- The third of four panels, counted from the foot, in a model yacht's mainsail.
- Datum: the sail's tack; heights up the luff, widths along the cloth.
- Seams to the panels below and above meet the luff at 774 and 1,180 mm and rise 9° toward the leech. Each is an 8 mm taped lap.
- Leech: 305 mm wide at 432 mm, 235 at 832 and 130 at 1,222, straight between.
- The whole 1,585 mm luff is an arc, 3.5 mm forward at mid-height, to suit the mast's bend.
- Ties round the mast pass 5 mm behind the luff at 889 and 1,081 mm, through a 10 mm tape stuck on each face of the luff.
- A 102 mm batten, stuck on from the leech at 832 mm and parallel to the seams, holds the leech out.
- The sail must belly equally on either tack.
- The wind's side force on both sails is about 8 N in all.
- Sun and spray; 60 a year.

With so little load, weight and shape decide. Polyester film 0.1 mm thick is light, does not soak up water and hardly stretches.

Flat film alone gives no belly. The panel's lower edge is straight, but its upper edge is cut as an arc, 0.4 mm full in the middle over a line between its own ends; the program's 0.6 mm is over a longer chord, which runs past luff and leech. Taped at an even lap to the next panel's straight edge, that extra cloth has to stand out, to whichever side the wind pushes it. No mould or curved form is needed, and a form would do harm: film laid smooth on a cylinder joins up as on a flat table, with the extra cloth lost in a wider lap, and laps stuck on a curve keep some of it, to one side. So the seam is taped on a flat table, a few centimetres at a time, each stretch of the two edges brought to the even lap. The 380 mm radius in the model only draws the sail as filled on one tack.

Each seam edge runs 4 mm past its seam line, so two panels make the 8 mm lap. At the luff the panel is therefore about 414 mm high.

The two tie holes are 1.5 mm. Outline and holes are cut flat in one pass, so all boats get the same sail.

The model, in CadQuery:

```python
"""Main upper panel."""

import math
import cadquery as cq

MAIN_PITCH = 1.5
MAIN_CLEW = 336
CLEW_EYE = 17.3
FILM = 0.1
SEAM = 8
CAMBER_R = 380
BROADSEAM = 0.6  # the arc of each panel's upper edge rises so far over a chord that runs past luff and leech: taped at an even lap, the seams give a belly to either side
MAIN_LUFF, MAIN_LUFF_X, LUFF_ROUND = 1585, -3, 3.5  # the luff is cut round, for the bend of the mast
LUFF_GAP = 2.4
MAIN_LEECH = [(7, 357), (432, 305), (832, 235), (1222, 130), (MAIN_LUFF, 18)]  # height, width of the cloth; class limits: leech 1610 to 1620, foot 350 to 360
MAIN_ROUND, MAIN_SEAM_SLOPE, SEAM_DROP = 2, 9, 22
FAR = 200  # a margin past the sail's edges
TIE_X, TIE_HOLE = 5, 1.5  # from the luff, through its tapes


def fair(rows, x):
    """A row at x, on smooth curves through the given rows; straight on beyond their ends."""
    def slope(i, j):
        near = rows[max(i - 1, 0):i + 2]
        rates = [(b[j] - a[j]) / (b[0] - a[0]) for a, b in zip(near, near[1:])]
        if len(rates) == 1 and len(rows) > 2:
            return (3 * rates[0] - slope(1 if i == 0 else i - 1, j)) / 2
        return 2 * rates[0] * rates[-1] / (rates[0] + rates[-1]) if rates[0] * rates[-1] > 0 else 0

    k = min(max(sum(r[0] <= x for r in rows) - 1, 0), len(rows) - 2)
    a, b, columns = rows[k], rows[k + 1], range(1, len(rows[0]))
    h = b[0] - a[0]
    t = (x - a[0]) / h
    if not 0 <= t <= 1:
        end = k + (t > 1)
        return [rows[end][j] + slope(end, j) * (x - rows[end][0]) for j in columns]
    return [(1 + 2 * t) * (1 - t) ** 2 * a[j] + t * (1 - t) ** 2 * h * slope(k, j)
            + t * t * (3 - 2 * t) * b[j] + t * t * (t - 1) * h * slope(k + 1, j) for j in columns]


def stations(first, last, step):
    count = round((last - first) / step)
    return [first + (last - first) * k / count for k in range(count + 1)]


def luff_round(z):
    """How far the main's luff stands ahead of the line from tack to head."""
    return 4 * LUFF_ROUND * z * (MAIN_LUFF - z) / MAIN_LUFF ** 2


MAIN_TIES = [(TIE_X - luff_round(z), z) for z in stations(120, MAIN_LUFF - 120, 200)]


def form_centre():
    """The axis of the camber: the sail runs from just ahead of its luff through its clew eyelet."""
    pitch = math.radians(MAIN_PITCH)
    clew = MAIN_CLEW * math.cos(pitch) - CLEW_EYE * math.sin(pitch) - MAIN_LUFF_X
    return (clew - LUFF_GAP) / 2, math.sqrt(CAMBER_R ** 2 - ((clew + LUFF_GAP) / 2) ** 2)


def across(width):
    """The x that so much cloth reaches from the luff."""
    middle = form_centre()[0]
    return middle + CAMBER_R * math.sin(width / CAMBER_R - math.asin(middle / CAMBER_R))


def on_sail(x, z):
    """A place on the sail; its z is square to the cloth."""
    cx, cy = form_centre()
    dx, dy = x - cx, -math.sqrt(CAMBER_R ** 2 - (x - cx) ** 2)
    return cq.Plane(origin=(x, cy + dy, z), xDir=(0, 0, 1), normal=(dx, dy, 0))


# The leech from clew to head
leech = [(across(width), z) for z, width in MAIN_LEECH]
x, z = leech[0]
sail_outline = (
    cq.Workplane("XZ")
    .moveTo(0, 0)
    .threePointArc((x / 2, z / 2 - MAIN_ROUND), (x, z))
    .polyline([*leech[1:], (0, MAIN_LUFF)], includeCurrent=True)
    .threePointArc((-LUFF_ROUND, MAIN_LUFF / 2), (0, 0))
    .close()
    .extrude(FAR / 2, both=True)
)

slope = math.radians(MAIN_SEAM_SLOPE)
rise = math.tan(slope)
low, high = [z - SEAM_DROP - x * rise for x, z in leech[2:4]]
low, high = low - SEAM / 2, high + SEAM / 2
width = max(fair([(z, x) for x, z in leech], high)[0], 0) + 10
corners = [(x, z + x * rise) for x, z in ((-10, high), (-10, low), (2 * FAR, low), (2 * FAR, high), (width, high))]
(x0, z0), (x1, z1) = corners[0], corners[-1]
crest = ((x0 + x1) / 2 - BROADSEAM * math.sin(slope), (z0 + z1) / 2 + BROADSEAM * math.cos(slope))
panel = (
    cq.Workplane("XZ")
    .moveTo(x0, z0)
    .threePointArc(crest, (x1, z1))
    .polyline(corners[-2:0:-1], includeCurrent=True)
    .close()
    .extrude(FAR / 2, both=True)
)

# Film of that outline on the sail's camber
result = (
    cq.Workplane("XY", origin=(0, 0, -FAR))
    .center(*form_centre())
    .circle(CAMBER_R + FILM)
    .circle(CAMBER_R)
    .extrude(MAIN_LUFF + 2 * FAR)
    .intersect(panel.intersect(sail_outline))
)
for tie in MAIN_TIES:
    if low < tie[1] < high:
        result = result.cut(cq.Workplane(on_sail(*tie)).circle(TIE_HOLE / 2).extrude(2, both=True))
```
